- Holds a 0.42 kg pump on the front of a plastic tank.
- Datum: midway between two M6 tank bosses, on their faces; x across, y up.
- Bosses: at x ±38, y 0, each 32 mm across and standing 4 mm proud of the tank.
- Pump: its flat back covers x ±30, from y 0 down to −44, with M4 threads at x ±16, y −22.
- The pump's two ports, 20 mm across, stick out sideways to x ±46 at y −16, with their axis 54 mm in front of the bosses' faces.
- The pump's 14 mm suction pipe runs back toward the tank at x 0, y −50.
- The mechanic must be able to take the pump off with this part still on it, from the front.
- Splashed with pesticide and shaken by the pump.
- One for each aircraft, 200 a year.

The pump's own holes don't line up with the tank's bosses, so a flat plate joins the two patterns. It is cut by laser from 2.28 mm 5052-H32 and needs no bends or tooling.

The pump goes on first, with M4 screws from behind. Their heads are 2.2 mm high and fit in the 4 mm gap that the bosses leave. The M6 screws then go in from the front. At x ±38 their 10.5 mm heads clear the pump's sides by 2.7 mm. On their way in they pass 0.75 mm above the pump's ports, and a 4 mm key passes 3.7 mm above them, so a key reaches them with the pump in place.

The plate is 96 mm wide, which leaves 10 mm from each M6 centre to the edge. It is 50 mm high and ends at y −38, 5 mm above the suction pipe. The corners have 6 mm radii.

The model, in build123d:

```python
"""Pump plate."""

from build123d import *

CLEAR = {3: 3.4, 4: 4.5, 5: 5.5, 6: 6.6}
PUMP_PLATE = (96, 50, 2.28)
PUMP_BOSS_X = 38
PUMP_SCREW = (16, -22)

width, height, thick = PUMP_PLATE
with BuildPart() as plate:
    with BuildSketch():
        with Locations((0, 12 - height / 2)):
            RectangleRounded(width, height, 6)
        with Locations((-PUMP_BOSS_X, 0), (PUMP_BOSS_X, 0)):
            Circle(CLEAR[6] / 2, mode=Mode.SUBTRACT)
        with Locations(PUMP_SCREW, (-PUMP_SCREW[0], PUMP_SCREW[1])):
            Circle(CLEAR[4] / 2, mode=Mode.SUBTRACT)
    extrude(amount=thick)

result = plate.part
```
